A benchtop reactor drains into a catch pot. This tray lies beneath it, catches drips and glass, and closes the machine's lower right corner. Datum: the pot's axis at the top of a fixed steel tongue; x right, y rear, z up.

- The tongue is 4 mm thick, from x = -37 to 34. Its rear edge is at y = 61; its front runs from y = -68 at the left to -51 at the right. The tray rests on it.
- The pot is 66 mm across, with its underside at z = 14. A motor 28 mm square hangs at y = -52, down to z = 28.
- The user pulls the tray out to the right with both in place.
- Walls stand at x = -44 and y = 66; a cover begins at z = 69.5.
- The pot's hose, 8 mm across, stays in place too. It runs to the rear left at z = 53, through x = -35 at y = 50 and x = -39 at y = 70.
- The front continues the casing's two lower tiers, arcs of 780 mm radius with a step at z = 23.
- It must hold 40 mL of solvent.
- 300 a year.

The tray has to leave sideways under a pot that stays put, and that decides its shape. The left wall stops 12 mm above the tongue, 2 mm below the pot, while the other sides rise to just under the cover. Below the low lip the floor is about 70 × 122 mm and 9.4 mm deep, so it holds some 80 mL.

Polypropylene stands alcohols, acetone, acetonitrile and DMF, and is easily wiped. Toluene, THF and chlorinated solvents swell it, so they are wiped up soon and not left to stand. It is injection-moulded with 2.5 mm walls, leaning slightly so that they draw. The open left side is shut by a slide in the mould.

The floor lies on the tongue, and a skirt reaches down round its front, right and rear edges with 0.4 to about 2 mm of play. The skirt is open to the left, so the tray slides on without a latch. The two outer tiers follow the casing's arcs and step.

The model, in CadQuery:

```python
"""Waste tray. The origin is the machine's front left corner, on the bench; the brief's datum lies at (319, 114, 24)."""

import math
import cadquery as cq

DRAFT_ANGLE = 0.6  # of the mouldings
DRAFT = math.tan(math.radians(DRAFT_ANGLE))
WIDTH = 284
BOW_R, BOW = 780, 13  # the front is one arc, which stands this far ahead of the corners
# low, high, front_low, front_high, side_low, side_high: heights, and how far each end stands back
MIDDLE_TIER = (47, 93, 24, 22.5, 7, 6)
LOW_TIER = (13, 47, 43, 42, 10, 9)
COVER_X = (287, 366)
COVER_WALL = 2.5
WASTE_X, WASTE_END_Y = 279, 179
BASE_Z = 20
BASE_T = 4
FLOOR_Z = BASE_Z + BASE_T


def taper(*sections):
    return cq.Workplane(obj=cq.Solid.makeLoft(list(sections), True))


def bow(x, back=0):
    """The y of the front's arc."""
    return BOW_R - BOW + back - math.sqrt(BOW_R**2 - (x - WIDTH / 2) ** 2)


def plan(z, back, x0, x1, rear, radius=2):
    """A plan with the bowed front; rear is a y."""
    left, middle, right = [(x, bow(x, back)) for x in (x0, (x0 + x1) / 2, x1)]
    wire = (
        cq.Workplane("XY", origin=(0, 0, z))
        .moveTo(*left)
        .threePointArc(middle, right)
        .lineTo(x1, rear)
        .lineTo(x0, rear)
        .close()
        .val()
    )
    return wire.fillet2D(radius, wire.Vertices())


def waste_body(inset=0, past=0):
    """The waste tray's two tiers; with inset, what lies so far within them, above the floor."""
    low, high, front_low, front_high, side_low, side_high = LOW_TIER
    body = taper(*[
        plan(z, front + inset, WASTE_X + inset + lean, COVER_X[1] - side - inset, WASTE_END_Y - inset - lean)
        for z, front, side, lean in (
            (FLOOR_Z + inset if inset else low, front_low, side_low, 1.5),
            (high + inset + 1, front_high, side_high, 1),
        )
    ])
    mid_low, mid_high, mid_front_low, mid_front_high, mid_side_low, mid_side_high = MIDDLE_TIER
    body = body.union(taper(*[
        plan(z, front + inset, WASTE_X - 5, COVER_X[1] - side + 1 - inset, WASTE_END_Y - inset - lean)
        for z, front, side, lean in (
            (mid_low + inset, mid_front_low, mid_side_low, 0.8),
            (mid_high - 0.5 + past, mid_front_high, mid_side_high, 0),
        )
    ]))
    if not inset:  # a skirt round the base plate's tongue
        body = body.cut(taper(*[
            plan(z, front_low + s, WASTE_X - 5, COVER_X[1] - side_low - s, WASTE_END_Y - 1.5 - s)
            for z, s in ((low - 1, 2), (FLOOR_Z, 2.3))
        ]))
    return body


def waste_side():
    """What the tray leaves free: it is low on the left, to pass the catch pot."""
    return (
        cq.Workplane("XZ", origin=(0, -20, 0))
        .polyline([(200, 36 - (COVER_X[0] - 200) * DRAFT), (COVER_X[0], 36), (COVER_X[0] + 1, 100), (200, 100)])
        .close()
        .extrude(-240)
    )


tray = waste_body().cut(waste_body(COVER_WALL, 1)).cut(waste_side())

result = tray
```
